- Carries a robot's computer and its control board over an opening in a steel plate, and comes out as one unit with both still on it.
- Datum: midway between the front two of four M4 threads in the plate; y points rearward. The threads lie at x ±101, y 0 and 55, and are reached from above.
- The opening spans x ±89, y -77 to 121. Warm air rises through it.
- Computer: 120 x 110, 0.56 kg, 15 W, fan on top, centred at (-32, 60), with M4 threads underneath on 100 x 75.
- Control board: 56 x 120, centred at (63, 58), holes on 46 x 110; it needs 7 mm of air below.
- Screw heads stand up from the plate at (±70, 145).
- 1,000 a year, indoors.

With well under a kilogram of load, a flat 2 mm sheet of 5052 is enough, and laser cutting makes it in one step with no bends and no coating.

It measures 218 x 134, so it rests on 20 mm of plate along each side of the opening. Its rear edge stops at y 124, ahead of the screw heads. Four 4.5 mm holes match the plate's threads.

The computer is screwed on from below. Its screw heads hang inside the opening, the nearest 3 mm from the edge, so the tray still lies flat on the plate. Four 4.2 mm holes take pressed-in standoffs for the board. They are 10 long, 2 of it in the sheet, which leaves 8 of air.

The tray closes the rear 131 mm of the opening's 198. Warm air rises through the 67 mm left open ahead of it, over the full width of 178. Six slots of 60 x 6 bare part of the computer's underside to the bay, but the computer lies flat on them and shuts them, so no air passes through.

The model, in FreeCAD:

```python
"""Board tray. The brief's datum lies at (0, 135, 108) here, on top of the steel plate."""

import FreeCAD as App
import Part
from FreeCAD import Vector

FLOOR_T = 4
CASTER_PLATE_Z = 104
TRAY_T, TRAY_Y, TRAY_SCREWS = 2, 192, [(x, y) for x in (-101, 101) for y in (135, 190)]


def four(x, y):
    return [(-x, -y), (x, -y), (-x, y), (x, y)]


def about(centre, points):
    return [(centre[0] + x, centre[1] + y) for x, y in points]


def discs(points, d):
    return [Part.makeCylinder(d / 2, TRAY_T, Vector(x, y, CASTER_PLATE_TOP)) for x, y in points]


def slot(x, y, length, width):
    r = width / 2
    h = length / 2 - r
    z = CASTER_PLATE_TOP
    a, b = Vector(x + r, y - h, z), Vector(x + r, y + h, z)
    c, d = Vector(x - r, y + h, z), Vector(x - r, y - h, z)
    outline = Part.Wire([
        Part.LineSegment(a, b).toShape(),
        Part.Arc(b, Vector(x, y + h + r, z), c).toShape(),
        Part.LineSegment(c, d).toShape(),
        Part.Arc(d, Vector(x, y - h - r, z), a).toShape(),
    ])
    return Part.Face(outline).extrude(Vector(0, 0, TRAY_T))


COMPUTER_AT = (-32, 195)
CONTROL_BOARD_AT = (63, 193)
COMPUTER_HOLES = four(50, 37.5)
CONTROL_BOARD = (56, 120)
BOARD_EDGE = 5
STANDOFF_D = 4.2


def board_holes(size):
    return four(size[0] / 2 - BOARD_EDGE, size[1] / 2 - BOARD_EDGE)


CASTER_PLATE_TOP = CASTER_PLATE_Z + FLOOR_T

tray = Part.makeBox(218, 134, TRAY_T, Vector(-218 / 2, TRAY_Y - 134 / 2, CASTER_PLATE_TOP))
tray = tray.makeFillet(6, [e for e in tray.Edges if e.BoundBox.ZLength > TRAY_T / 2])

holes = discs(TRAY_SCREWS + about(COMPUTER_AT, COMPUTER_HOLES), 4.5)
holes += discs(about(CONTROL_BOARD_AT, board_holes(CONTROL_BOARD)), STANDOFF_D)
slots = [slot(COMPUTER_AT[0] + 14 * (i - 2.5), COMPUTER_AT[1], 60, 6) for i in range(6)]

result = tray.cut(holes + slots)
Part.show(result)
```
